- Couples a removable motor to a gearhead's sun gear at 2,000 rpm.
- Datum: the front face of its ball bearing, z rearward.
- Sun gear: 12 mm bore, z -8 to 0.
- Bearing: 15 mm bore, z 0 to 5; its inner ring is 17.9 mm outside.
- Fixed lip: 21.5 mm bore, z 5.1 to 6.
- Free room: 40 mm diameter, z 6 to 16.5.
- Motor shaft: plain, 9 h6, entering from behind with its tip at z -1.
- Tool access: one 5 mm hole from the side, at z 10.5 and 10 mm above the axis.
- Torque: 3.7 N m in a shock, both ways, without slip.
- The motor must come off and go on again many times. The sun and bearing stay in place.
- 3,000 a year.

A plain shaft that comes off often calls for a clamp, and the single access hole allows one screw. It is an M4 x 20 of class 12.9, lying across the hub 10 mm above the axis, in line with the hole. At 4.2 N m it pulls about 5,250 N, which grips roughly 0.15 x 5,250 x 0.009 = 7 N m. That is nearly twice the need, and worth a slip test.

The clamp is 32 mm across and 9 mm long. A 2 mm slit opens it on one side, and a 1 mm cross slit frees that half from the neck, so that closing it does not squeeze the bearing seat. A flat cut 9 mm from the centre seats the screw's head.

In front come a 17.8 mm shoulder that touches only the bearing's inner ring, the 15 mm seat, and a 12.03 mm nose for a pressed sun. The bore is 17 mm deep and leaves 0.5 mm before the shaft's tip.

It is turned from 42CrMo4 bar, which gives strong threads for repeated tightening.

The model, in FreeCAD:

```python
"""Clamping hub, with its axis along Z, toward the rear.

Here z = 0 is the front face of the sun gear, 8 mm in front of the brief's datum.
Names that end in _AT are stations behind the gearhead's mounting face.
"""

import FreeCAD as App
import Part
from FreeCAD import Vector

CLEAR = {2: 2.4, 2.5: 2.7, 3: 3.4, 4: 4.5}
EDGE, LEAD = 0.3, 0.5  # broken edges and lead-in chamfers
B6203 = (17, 40, 12, 24.4)
B6903 = (17, 30, 7, 21.2)
B6802 = (15, 24, 5, 17.9)
FRONT_BEARING_AT = -0.8
BEARING_GAP = 2
RIDGE_AT = FRONT_BEARING_AT + B6203[2]
REAR_BEARING_AT = RIDGE_AT + BEARING_GAP
FLANGE_END_AT = REAR_BEARING_AT + B6903[2]
OUT_FACE = 10
IN_FACE = 7
OUT_COLLAR = (13, 0.6)
IN_COLLAR = (6, 0.5)
END_PLAY = 0.1
PRESS = 0.03
OUT_CARRIER_T = 6.2
IN_CARRIER_T = 5
SHOULDER_L = 0.4
DISC_T = 0.5
OUT_CARRIER_AT = FLANGE_END_AT + SHOULDER_L
OUT_COLLAR_AT = OUT_CARRIER_AT + OUT_CARRIER_T
OUT_PLANET_AT = OUT_COLLAR_AT + OUT_COLLAR[1] + END_PLAY
DISC_AT = OUT_PLANET_AT + OUT_FACE + 2 * END_PLAY
RING_AT = DISC_AT + DISC_T
IN_CARRIER_AT = RING_AT - END_PLAY
IN_COLLAR_AT = IN_CARRIER_AT + IN_CARRIER_T
IN_PLANET_AT = IN_COLLAR_AT + IN_COLLAR[1] + END_PLAY
PLATE_AT = IN_PLANET_AT + IN_FACE + 3 * END_PLAY
PLATE_T = 1
CLAMP_AT = 62.5
CLAMP_OFFSET = 10
HUB_BEARING_AT = PLATE_AT + PLATE_T
NOSE_D, IN_SUN_FACE, NECK_D, NECK_L, CLAMP_D, CLAMP_L = 12, 8, 17.8, 1.5, 32, 9
SLIT = 2
CROSS_SLIT = 1
CLAMP_SEAT = 9
CLAMP_FLAT = 6
HUB_BORE_L = 17
HUB_AT = HUB_BEARING_AT - IN_SUN_FACE
MOTOR_THREAD = 4
MOTOR_SHAFT_D = 9


def half_section(*corners):
    """The face of a turned piece: corners (diameter, z), with a third value where a corner is chamfered."""
    points = [Vector(0, c[0] / 2, c[1]) for c in corners]
    outline = []
    for k, corner in enumerate(corners):
        before, here, after = points[k - 1], points[k], points[(k + 1) % len(points)]
        outline += [here + (p - here).normalize() * corner[2] for p in (before, after)] if len(corner) > 2 else [here]
    return Part.Face(Part.makePolygon(outline + outline[:1]))


neck = IN_SUN_FACE + B6802[2]
collar, nose = neck + NECK_L, NOSE_D + PRESS
length, floor = collar + CLAMP_L, collar + CLAMP_L - HUB_BORE_L
hub = half_section(
    (0, EDGE), (nose, EDGE, LEAD), (nose, IN_SUN_FACE), (B6802[0], IN_SUN_FACE, EDGE), (B6802[0], neck), (NECK_D, neck),
    (NECK_D, collar), (CLAMP_D, collar, EDGE), (CLAMP_D, length, EDGE), (MOTOR_SHAFT_D, length, LEAD),
    (MOTOR_SHAFT_D, floor), (0, floor)).revolve(Vector(0, 0, 0), Vector(0, 0, 1), 360)

hub = hub.cut(Part.makeBox(SLIT, CLAMP_D, CLAMP_L, Vector(-SLIT / 2, 0, collar)))
hub = hub.cut(Part.makeBox(CLAMP_D, CLAMP_D, CROSS_SLIT, Vector(-CLAMP_D / 2, 0, collar - CROSS_SLIT)))
hub = hub.cut(Part.makeBox(CLAMP_D, CLAMP_D, NECK_L + CLAMP_L, Vector(-CLAMP_SEAT - CLAMP_D, CLAMP_FLAT, neck)))

screw = Vector(0, CLAMP_OFFSET, CLAMP_AT - HUB_AT)
hub = hub.cut(Part.makeCylinder(CLEAR[MOTOR_THREAD] / 2, CLAMP_SEAT, screw, Vector(-1, 0, 0)))
hub = hub.cut(Part.makeCylinder(MOTOR_THREAD / 2, CLAMP_D, screw, Vector(1, 0, 0)))

result = hub.removeSplitter()
Part.show(result)
```
